- Datum: middle of the back face at its top end; mm down and forward.
- Job: sliding plate that joins a ball guide, a screw drive and a fine stage.
- Guide block behind: 27 x 45.4, middle 27 down, M3 threads on a 20 square, 3.5 deep.
- Fine stage in front: 50.8 x 63.5, middle 38.8 down; 8-32 screws on 40.64 x 53.34 enter 5.1.
- Drive block on top: 8-32 screws at x ±11.3, 5.25 forward, enter 8.4. M5 screw at 6.05 forward reaches 26.5 down.
- Two 4 mm springs, x ±20.6, 3.05 forward, end on 2 x 10 pins 59.5 down, 13 N each.
- Base: channel 52 wide, 0.3 behind the back. Landing faces outside x ±14, 57 down in the slide's home position, stop it after 15.5 with 370 N; above them 7 is free behind.
- Switch striker, 4 high: x 16, 22 down, M2.
- Front face at most 12 forward. 60 a year.

Several neighbours meet in one plate, so I mill it from 6061-T6, 50.8 wide, 70.55 long and 10.5 thick, and anodise it.

- The M3 heads sink 5.5, leaving 5 under them; an 8 long screw enters the guide block by 3.
- Two ribs stand 4 out of the back. The gap between them is 27.4, so the block can lie against the left one as its reference. Their lower ends, 41.5 down, are the stop: 2 x 4.1 x 3.7 = 30 mm², 12 MPa at 370 N.
- Spring grooves 5 wide and 5.3 deep open to the back, so the eyes can be pinned in sight. They leave 5.2 of thread for the upper fine-stage screws, which enter 5.1.
- Pin holes, 2.05 across, come in from the sides and hold each pin on both sides of its groove.
- A 6 mm bore, 27.5 deep, clears the lead screw's tip by 1.
- A 4.1 slot in the right rib keeps the striker from turning.

The part in CadQuery (millimetres):

```python
"""Carriage.

The origin is in the middle of the back face, 69 below its top end; X to the right, Y up, Z forward.
AXIS, SPRING_DEPTH and CARRIAGE_BACK are depths from the base's back, 19.35 behind the carriage's.
"""

import cadquery as cq


class Thread:
    def __init__(self, d, pitch, core, clear, head=0, key=0):
        self.d, self.pitch, self.core = d, pitch, core
        self.clear, self.head, self.key = clear, head, key


IN = 25.4
M2, M3 = Thread(2, 0.4, 1.6, 2.4, 3.8, 1.5), Thread(3, 0.5, 2.5, 3.4, 5.5, 2.5)
UNC8 = Thread(4.17, IN / 32, 3.45, 4.5, 6.85, 3.57)
LEAD = Thread(5, 0.5, 4.5, 6)  # ISO fine thread M5 x 0.5, 6H/6g: 78 nm a step at 6400 steps a turn; locks itself
M2_SINK = (4.4, 3.5)
M3_SINK = (6, 3.1)
TAP_LEAD, RUN_OUT = 2.5, 2  # pitches beyond the full thread: the tap's lead, then plain hole
PIN_PLAY = 0.05
UP, DOWN = 10.5, 15.5  # each switch opens 0.4 before its stop
RAIL_SEAT = 6.35
BAY_L = 65
BAY_H = 44.5
BAY_FOOT = BAY_H - BAY_L / 2
GUIDE_W = 27
GUIDE_T = 13
GUIDE_L = 45.4
GUIDE_PITCH = 20
GUIDE_H = 42
AXIS = 25.4  # depth of the screw's axis
SCREW_THREAD = 35.5
NUT_L = 8
FINE_W = 50.8
FINE_L = 63.5
FINE_H = 30.2
FRAME_PITCH = (1.6 * IN, 2.1 * IN)
FINE_FOOT = FINE_H - FINE_L / 2
CARRIAGE_T, CARRIAGE_SINK = 10.5, 5.5
RIB_T, RIB_FOOT, RIB_TOP, RIB_PLAY = 4, BAY_FOOT + DOWN, 53.5, 0.4  # two ribs on its back; the left is the guide block's reference edge
CARRIAGE_BACK = RAIL_SEAT + GUIDE_T
BLOCK_H = 69
BLOCK_SCREW_X = 11.3
BLOCK_TAP = 8.7
SPRING_X = 20.6
SPRING_DEPTH = 22.4
SPRING_WAY = 4.5
SPRING_GROOVE = (5, SPRING_DEPTH - CARRIAGE_BACK + SPRING_WAY / 2)  # open to the carriage's back, so the lower eye is pinned in sight
RIBS_W = 2 * SPRING_X - SPRING_GROOVE[0]
ANCHOR_D = 2
ANCHOR_L = 10
ANCHOR_LOW = 9.5
STRIKER = (4.2, 4, 14.5)
STRIKER_X = 16
STRIKER_SLOT = 4.1
STRIKER_H = BAY_H + (DOWN - UP) / 2
SIDES = (-1, 1)


def square(across, along, middle=0):
    return [(i * across / 2, middle + j * along / 2) for i, j in ((-1, -1), (1, -1), (1, 1), (-1, 1))]


def tapped(body, places, thread, deep):
    body = body.pushPoints(places).hole(thread.d, deep + TAP_LEAD * thread.pitch)
    return body.pushPoints(places).hole(thread.core, deep + (TAP_LEAD + RUN_OUT) * thread.pitch)


def sunk(body, places, thread, sink):
    return body.pushPoints(places).cboreHole(thread.clear, sink[0], sink[1])


carriage = cq.Workplane("XY", origin=(0, (FINE_FOOT + BLOCK_H) / 2, 0)).box(
    FINE_W, BLOCK_H - FINE_FOOT, CARRIAGE_T, centered=(True, True, False)
)

ribs = (
    cq.Sketch()
    .push([(0, (RIB_FOOT + RIB_TOP) / 2)])
    .rect(RIBS_W, RIB_TOP - RIB_FOOT)
    .reset()
    .push([(RIB_PLAY / 2, GUIDE_H)])
    .rect(GUIDE_W + RIB_PLAY, GUIDE_L, mode="s")
    .reset()
    .push([(STRIKER_X, STRIKER_H)])
    .rect(2 * STRIKER[0], STRIKER_SLOT, mode="s")
    .reset()
)
carriage = carriage.union(cq.Workplane("XY").placeSketch(ribs).extrude(-RIB_T))

grooves = (
    cq.Workplane("XY")
    .pushPoints([(s * SPRING_X, BLOCK_H) for s in SIDES])
    .slot2D(2 * (BLOCK_H - ANCHOR_LOW) + SPRING_GROOVE[0], SPRING_GROOVE[0], 90)
    .extrude(SPRING_GROOVE[1])
)
carriage = carriage.cut(grooves)

# from the front
carriage = carriage.copyWorkplane(cq.Workplane("XY", origin=(0, 0, CARRIAGE_T)))
carriage = carriage.pushPoints(square(*FRAME_PITCH, FINE_H)).hole(UNC8.d)
carriage = sunk(carriage, square(GUIDE_PITCH, GUIDE_PITCH, GUIDE_H), M3, (M3_SINK[0], CARRIAGE_SINK))
carriage = sunk(carriage, [(STRIKER_X, STRIKER_H)], M2, M2_SINK)

# from the sides
anchor = (
    cq.Workplane("YZ", origin=(FINE_W / 2, ANCHOR_LOW, SPRING_DEPTH - CARRIAGE_BACK))
    .circle((ANCHOR_D + PIN_PLAY) / 2)
    .extrude(-ANCHOR_L)
)
carriage = carriage.cut(anchor).cut(anchor.mirror("YZ"))

# from the upper end, places as (z, x)
carriage = carriage.copyWorkplane(cq.Workplane("ZX", origin=(0, BLOCK_H, 0)))
carriage = tapped(carriage, [(CARRIAGE_T / 2, s * BLOCK_SCREW_X) for s in SIDES], UNC8, BLOCK_TAP)
carriage = carriage.pushPoints([(AXIS - CARRIAGE_BACK, 0)]).hole(LEAD.clear, SCREW_THREAD - NUT_L)

result = carriage
```
